Close the outboard end of the castor's head, please. The head is a level tube, 100 mm high and 80 mm wide with 3 mm walls and 6 mm outside corners, cut square at this end.

The castor's swivel spindle, 40 mm in diameter, passes upright through the tube with its centre 26 mm in from that end, so the hole leaves only 6 mm of wall there. The spindle passes the wheel's load into the tube, up to about 2.5 kN plus the bending from the trail. The closed end should help the tube to keep its shape, and must keep out mud and fertiliser for the life of the machine. It is painted with the castor's leg. Quantity: 40 a year.

With only 6 mm of tube left beyond the spindle's hole, an open end could go out of square under load. A flat plate welded round the edge ties all four walls together there and seals the tube as well. A plastic plug would do neither for long.

The plate is 3 mm mild steel S235, the same thickness as the tube's wall, so both take the weld's heat alike. It is 99 x 79 mm, half a millimetre inside the tube's outline along each side. That leaves a small step for the weld and absorbs the tube's tolerance. The corners are rounded to 4 mm, which follows the tube's own corners closely enough to weld without a gap.

It is laser-cut and has no holes or folds, so either face can go outward.

The part in OpenSCAD (millimetres):

```openscad
// Head cap.

$fn = 96;

HEAD_TUBE = [100, 80, 3];
CAP_T = 3;

module oblong(w, h, r) {
    offset(r) square([w - 2 * r, h - 2 * r], center = true);
}

// Flat sheet, centred on z = 0.
module plate(t) {
    linear_extrude(t, center = true) children();
}

module cap(w, h) {
    plate(CAP_T) oblong(w - 1, h - 1, 4);
}

cap(HEAD_TUBE[0], HEAD_TUBE[1]);
```
